Inside the 6 mm front wall of a sealed oil tank, ten fixing points carry a load switch, a tap changer and a fuse board, which makes 2,000 a year. Each is placed by a 12 mm hole through the wall and ends 49 mm inside the wall's inner face, where it takes either an M10 glass-epoxy stud, screwed in by 20, or an M10 steel bolt; four of them, 108 from the switch's axis, also enter recesses 31 across and 4 deep in its latch ring and hold it against turning. Outside, the switch's dial, a 1 mm plate, is glued flat on the wall over those four holes. When the switch snaps home it stops with an estimated 110 N·m, which may all fall on one point as 110,000/108 = 1,020 N, and no oil may leak out at a test pressure of 50 kPa.

A hole through the wall is the simplest way to place ten fixings exactly, but each hole is also a possible leak. The boss is turned from S235 bar, with an 11.9 mm spigot for the 12 mm hole. The spigot ends 2 mm short of the wall's outer face, which leaves a pocket for a sealing weld; under the dial this weld is ground flush. A second weld runs round the body inside.

The M10 thread is blind. It is 23 deep for the stud's 20, and about 20 mm of solid steel remain between the drill's point and the shoulder, so oil has no way along the thread.

The body is 30 across, which gives 0.5 mm of play all round in the latch ring's recess. The switch's blow acts about 47 from the wall: 1,020 × 47/2,650 = 18 MPa. A 1 mm chamfer leads the end into the recess.

The part in build123d (millimetres):

```python
"""Wall boss. It is welded all round inside, and over its spigot outside.

z = 0 is the wall's outer face, and the tank's inside lies toward -z.
"""

from math import copysign
from build123d import *

PITCH = {5: 0.8, 6: 1, 8: 1.25, 10: 1.5, 12: 1.75, 16: 2}
G1 = 33.25
PORT = 13.16
TAP_DRILL = {5: 4.2, 6: 5, 8: 6.8, 10: 8.5, 12: 10.2, 16: 14, G1: 31, PORT: 11.8}
RUN = 0.1
RUN_OUT = 2
POINT = 0.3  # a drill's point, in diameters
TANK_T = 6
STANDOFF_D, STANDOFF_Z, STANDOFF_THREAD = 30, -55, 23  # bosses inside the front wall
STANDOFF_SPIGOT = 12
CUT = Mode.SUBTRACT
THROUGH = (-4000, 4000)
XY = Plane.XY
CENTRE = [(0, 0)]


def raise_sketch(sketch, span, plane, mode):
    extrude(plane.offset(min(span)) * sketch, abs(span[1] - span[0]), dir=plane.z_dir, mode=mode)


def rounds(d, span, at=CENTRE, plane=XY, mode=Mode.ADD):
    with BuildSketch() as circles:
        with Locations(*at):
            Circle(d / 2)
    raise_sketch(circles.sketch, span, plane, mode)


def holes(d, at=CENTRE, span=THROUGH, plane=XY):
    rounds(d, span, at, plane, CUT)


def blind_hole(d, mouth, end, at=(0, 0)):
    """Drilled along z; the drill's point lies beyond the end."""
    holes(d, [at], (mouth, end))
    with Locations(Plane((*at, end), z_dir=(0, 0, end - mouth))):
        Cone(d / 2, 0, POINT * d, align=(Align.CENTER, Align.CENTER, Align.MIN), mode=CUT)


def blind_thread(d, mouth, end):
    holes(d, span=(mouth, end))
    blind_hole(TAP_DRILL[d], mouth, end + copysign(RUN_OUT * PITCH[d], end - mouth))


def bevel(d, z, size=0.5):
    """Chamfers the round edge of that diameter at that height."""
    chamfer([e for e in edges().filter_by(GeomType.CIRCLE) if abs(2 * e.radius - d) + (e.arc_center - Vector(0, 0, z)).length < 0.001], size)


with BuildPart() as boss:
    rounds(STANDOFF_SPIGOT - RUN, (-TANK_T, -TANK_T / 3))
    bevel(STANDOFF_SPIGOT - RUN, -TANK_T / 3)
    rounds(STANDOFF_D, (STANDOFF_Z, -TANK_T))
    bevel(STANDOFF_D, STANDOFF_Z, 1)
    blind_thread(10, STANDOFF_Z, STANDOFF_Z + STANDOFF_THREAD)

result = boss.part
```
